Please draw the plate that closes a robot hand's wrist, between the arm and the hand's frame. The arm's face is z = 0; x runs across the hand, y to its back.

- Arm: a centring boss 12 mm across and 0.6 mm high at (0, 1), and four M3 screws at x = ±8, y = -2 and 4, which thread into the frame.
- Frame: flat face at z = 2.5, with an M2 thread at (3.4, 1).
- Covers: they leave an opening from x = -20.05 to 20.05 and y = -7.75 to 9.75, with corner radii of 6.25 in front and 10.75 behind.
- Cable socket at (14, 1): shouldered behind the frame's foot, M7 thread with flats 6.3 apart facing x. Its ring nut, 8.4 across and 1.5 high, mustn't stand out past the arm's face. The socket mustn't turn.

The joint carries 2.2 N m of bending, indoors, at -20 to 60 °C. We need 3,000 a year.

The plate is squeezed between two flat faces, so bending reaches it as pressure and it needs no ribs. Its 2.5 mm fills the gap exactly. I mill it from 6061-T6 flat bar, face it to thickness and anodise it. At 3,000 a year, with a true recess and flat faces wanted, a die would save little.

The outline stays 0.25 mm inside the covers' opening all round. A recess 12 mm across and 0.8 mm deep takes the arm's boss with 0.2 mm to spare in depth. One countersunk M2 screw sits in its floor, so the plate stays on the frame when the arm is off.

The socket's nut sinks into a recess 8.7 mm across and 1.7 mm deep, which sets the nut 0.2 mm below the arm's face and leaves 0.8 mm of metal to clamp. A depth of 1.5 mm would be just the nut's height, with nothing to spare: a nut slightly high or a recess slightly shallow would hold the arm off the plate. The hole through that metal has two flats 6.4 mm apart, and they stop the socket from turning. The M3 screws pass through 3.4 mm holes, as the boss does the centring.

The part in OpenSCAD (millimetres):

```openscad
// Wrist plate.

$fn = 96;
eps = 0.01;

DRIVE_Y = 1;
PLATE_T = 2.5;
PLATE_X = 19.8;
PLATE_Y = [-7.5, 9.5];
PLATE_R = [6, 10.5];
WRIST_HOLES = [for (x = [-8, 8], y = [-3, 3]) [x, DRIVE_Y + y]];  // four M3 threads for the arm, 6.5 long, in the frame's foot behind the plate
REGISTER_D = 12;
REGISTER_DEPTH = 0.8;
PLATE_SCREW_X = 3.4;
SOCKET_X = 14;
SOCKET_D = 7;
SOCKET_FLATS = 6.3;
SOCKET_PLAY = 0.1;
NUT_D = 8.4;
NUT_H = 1.5;

// A quarter circle of points, counterclockwise from an angle.
function quarter(centre, r, from) =
    let (n = $fn / 4)
    [for (i = [0:n]) let (a = from + 90 * i / n) centre + r * [cos(a), sin(a)]];

// A hole with a mouth of 90 degrees: the seat of a countersunk screw, or a lead-in.
module countersunk(d, head_d, length) {
    cylinder(d = d, h = length);
    translate([0, 0, -1])
        cylinder(r1 = head_d / 2 + 1, r2 = 0, h = head_d / 2 + 1);
}

module plate_outline() {
    r_front = PLATE_R[0];
    r_back = PLATE_R[1];
    front = PLATE_Y[0] + r_front;
    back = PLATE_Y[1] - r_back;
    polygon(concat(
        quarter([-PLATE_X + r_front, front], r_front, 180),
        quarter([PLATE_X - r_front, front], r_front, 270),
        quarter([PLATE_X - r_back, back], r_back, 0),
        quarter([-PLATE_X + r_back, back], r_back, 90)
    ));
}

// A round with two flats, which face along x.
module flatted(d, flats, length) {
    linear_extrude(length)
        intersection() {
            circle(d = d);
            square([flats, d + 1], center = true);
        }
}

difference() {
    linear_extrude(PLATE_T) plate_outline();

    translate([0, DRIVE_Y, -eps])
        cylinder(d = REGISTER_D, h = REGISTER_DEPTH + eps);

    // sets the nut below the arm's face
    translate([SOCKET_X, DRIVE_Y, -eps])
        cylinder(d = NUT_D + 0.3, h = NUT_H + 0.2 + eps);

    translate([SOCKET_X, DRIVE_Y, -eps])
        flatted(SOCKET_D + SOCKET_PLAY, SOCKET_FLATS + SOCKET_PLAY, PLATE_T + 2 * eps);

    for (p = WRIST_HOLES)
        translate([p[0], p[1], -eps])
            cylinder(d = 3.4, h = PLATE_T + 2 * eps);

    translate([PLATE_SCREW_X, DRIVE_Y, REGISTER_DEPTH])
        countersunk(2.2, 4.5, PLATE_T);
}
```
